- Brings a valve's quarter turn to two switch cams and an indicator, for a million cycles.
- Datum: shaft axis at the switch box's underside, z up.
- Drive: a 4 mm slot, 4 mm deep, in a pinion whose top is at z -12. A cap on the pinion ends at z -10 and must not creep up.
- Bushes of 10 mm bore run from z 1 to 21 and from 39 to 47. Each needs a 1.5 mm O-ring against hosing. The lower one's boss, z 0 to 22.3, locates the shaft endways.
- The cams, 3.5 mm thick, start at z 23.4 and 33.7. Their bores have 44 teeth of module 0.3, 12.54 mm across the tips. A spring between pushes them apart. A fitter pushes one cam towards it, turns the cam and lets it return.
- The indicator's socket, 6.2 mm across flats, spans z 62.5 to 70. Its flats are parallel to the slot's sides.
- 3,000 a year, 0 to 60 °C.

Nearly everything here is round and on one axis, so the shaft is turned from bar, with the splines hobbed and the two ends milled. Stainless 303 cuts freely and needs no coating where spray reaches it.

- **Splines:** two, each 2.5 mm long, with a 12.4 mm waist between. A cam pushed 2.5 mm inward leaves its teeth and turns on the waist, with 0.07 mm a side. Chamfered teeth lead it back, in steps of 360 / 44 = 8.2 degrees.
- **Tongue:** 3.9 mm thick, reaching 3.7 mm into the slot and 0.3 mm short of its floor. Its play is about 0.6 degrees each way, small beside one step.
- **Journals:** 9.95 mm. The O-ring grooves have a 7.5 mm root, so a 1.5 mm ring has 1.25 mm of room and is squeezed 17 per cent.
- **Clip grooves:** four. Two clips hold the shaft at the ends of the lower boss, and the upper of these also stops the lower cam. One stops the upper cam and one keeps the pinion's cap down.
- **Top:** flats 6 mm apart and 8 mm long turn the indicator.

CAD program (FreeCAD, mm):

```python
"""Box shaft."""

import math
import FreeCAD as App
import Part
from FreeCAD import Vector

LID_TOP = 47
SHAFT_D = 9.95
POST_TOP = 20
SWITCH = (16, 28, 10.3)
TRIP_T = 3.5
SPLINE = (0.3, 44)
SPLINE_L = 2.5
SPLINE_PLAY, SPLINE_LEAD, WAIST_D = 0.1, 0.5, 12.4  # off its spline a cam rides on the waist, and chamfered teeth lead it back
TRIP_Z = [POST_TOP + SWITCH[2] * (k + 0.5) - TRIP_T / 2 for k in (0, 1)]
SPLINE_Z = [TRIP_Z[0], TRIP_Z[1] + TRIP_T - SPLINE_L]
CLIP_GROOVES = [(8, z, 1.05) for z in (-1.45, TRIP_Z[0] - 1.05, TRIP_Z[1] + TRIP_T, -9.5)]  # the last keeps the position cap on
SHAFT_SEALS = [(7.5, 9, 2), (7.5, LID_TOP - 5, 2)]
SHAFT_FOOT, SHAFT_TOP, TONGUE, SHAFT_FLATS = -15.7, 70, (3.9, 4.2), (6, 8)


def revolved(points):
    """Revolves (radius, height) points about Z."""
    half = Part.makePolygon([Vector(0, x, z) for x, z in points + points[:1]])
    return Part.Face(half).revolve(Vector(0, 0, 0), Vector(0, 0, 1), 360)


def grooves(rows, outside):
    return [
        revolved([(root / 2, start), (outside, start), (outside, start + width), (root / 2, start + width)])
        for root, start, width in rows
    ]


def flats(across, start, length):
    return [Part.makeBox(40, 20, length, Vector(-20, y, start)) for y in (across / 2, -across / 2 - 20)]


def polar(radius, angle):
    return Vector(radius * math.cos(math.radians(angle)), radius * math.sin(math.radians(angle)), 0)


def gear(module, teeth, backlash, tip=1.0, root=1.25):
    """Involute outline, 20 degrees, with a tooth on +x."""
    r = module * teeth / 2
    base, top, foot = r * math.cos(math.radians(20)), r + tip * module, r - root * module

    def involute(at):
        return math.degrees(math.tan(math.acos(base / at)) - math.acos(base / at))

    def half(at):
        return math.degrees((math.pi * module - 2 * backlash) / 4 / r) + involute(r) - involute(at)

    start = max(base, foot)
    radii = [start + (top - start) * k / 4 for k in range(5)]
    flanks = []
    for s in (-1, 1):
        curve = Part.BSplineCurve()
        curve.interpolate([polar(at, s * half(at)) for at in radii])
        flank = [curve.toShape()]
        if foot < start:
            flank = [Part.makeLine(polar(foot, s * half(start)), polar(start, s * half(start)))] + flank
        flanks.append(flank)
    crest = Part.Arc(polar(top, -half(top)), polar(top, 0), polar(top, half(top))).toShape()
    gap = Part.Arc(polar(foot, half(start)), polar(foot, 180 / teeth), polar(foot, 360 / teeth - half(start))).toShape()
    tooth = flanks[0] + [crest] + flanks[1][::-1] + [gap]
    edges = [edge.rotated(Vector(0, 0, 0), Vector(0, 0, 1), 360 * k / teeth) for k in range(teeth) for edge in tooth]
    return Part.Face(Part.Wire(edges))


r, low, high = SHAFT_D / 2, SPLINE_Z[0] + SPLINE_L, SPLINE_Z[1]

spline = gear(*SPLINE, SPLINE_PLAY).extrude(Vector(0, 0, SPLINE_Z[1] + SPLINE_L - SPLINE_Z[0]))
spline.translate(Vector(0, 0, SPLINE_Z[0]))
waist = revolved([(WAIST_D / 2, low), (WAIST_D / 2, high), (WAIST_D / 2 + 1, high + SPLINE_LEAD), (WAIST_D / 2 + 1, low - SPLINE_LEAD)])
spline = spline.cut(waist)

shaft = revolved([(0, SHAFT_FOOT), (r - 0.5, SHAFT_FOOT), (r, SHAFT_FOOT + 0.5), (r, SHAFT_TOP - 0.5), (r - 0.5, SHAFT_TOP), (0, SHAFT_TOP)])
part = shaft.fuse(spline)

cuts = grooves(CLIP_GROOVES + SHAFT_SEALS, SHAFT_D)
cuts += flats(TONGUE[0], SHAFT_FOOT, TONGUE[1])
cuts += flats(SHAFT_FLATS[0], SHAFT_TOP - SHAFT_FLATS[1], SHAFT_FLATS[1])
for tool in cuts:
    part = part.cut(tool)

result = part.removeSplitter()
Part.show(result)
```
